The moving jaw of a meat gripper slides on two parallel rods. Design the rod.

- Datum: the inner face of the rear plate. The inner face of the front plate lies 358.47 mm ahead, and the rod spans between the two.
- Each plate has a clearance hole for an M8 screw on the rod's axis. The screws reach 14 to 15.5 mm past the plate.
- The slide is a plastic block, 100 mm long, with reamed 16 mm bores. It must move freely and without grease.
- Gripping at the jaw's tips and the load on its claws tilt the slide; each rod takes a couple of 56 N m and 180 N across it.
- Meat juice, water and detergent.
- 600 a year.

The rod must stay smooth and free of rust with no coating that could flake near food, so it is bright stainless 304 bar. It is sawn a little long, faced square to 358.47 mm and chamfered on the lathe, tapped at both ends, ground and passivated.

Ground to 15.9 mm, it has 0.1 mm of play in the reamed bores, enough for a plastic slide to run dry on two rods at once.

Couple and cross load bend the rod. The cross load adds at most 180 N × 358 mm / 4 = 16 N m. Even if one section took all 72 N m, the stress would be 72,000 / 395 mm³ = 182 MPa, still under the yield.

An M8 thread in each end, 18 mm deep, takes the screws with room to spare. The square ends sit against the plates, so the rods also hold the two plates at their distance. A 0.4 mm chamfer leads the rod into the slide.

CAD program (OpenSCAD, mm):

```openscad
// Guide rod.

$fn = 96;
eps = 0.01;

JAW_T = 9.53;
CYLINDER_PLATE_Y = -64;
FIXED_JAW_Y = 304;
GUIDE_D = 16;
GUIDE_LENGTH = FIXED_JAW_Y - CYLINDER_PLATE_Y - JAW_T;
GUIDE_R = GUIDE_D / 2 - 0.05;
GUIDE_CHAMFER = 0.4;

TAP_D = 8;
TAP_DEPTH = 18;
PITCH = 1.25;
TAP_DRILL = 6.8;

function point_length(d, angle = 140) = d / 2 / tan(angle / 2);

// A turned rod with its outside corners broken.
module rod(r, length, size) {
    rotate_extrude()
        polygon([
            [0, 0],
            [r - size, 0],
            [r, size],
            [r, length - size],
            [r - size, length],
            [0, length]
        ]);
}

// A tapped hole that runs down from the origin.
module tap(d, depth, pilot) {
    // How deep the drill goes at its full diameter.
    deep = depth + 2 * PITCH;
    rotate_extrude()
        polygon([
            [0, eps],
            [0, -deep - point_length(pilot)],
            [pilot / 2, -deep],
            [pilot / 2, -depth],
            [d / 2, -depth],
            [d / 2, eps]
        ]);
}

difference() {
    rod(GUIDE_R, GUIDE_LENGTH, GUIDE_CHAMFER);

    rotate([180, 0, 0])
        tap(TAP_D, TAP_DEPTH, TAP_DRILL);
    translate([0, 0, GUIDE_LENGTH])
        tap(TAP_D, TAP_DEPTH, TAP_DRILL);
}
```
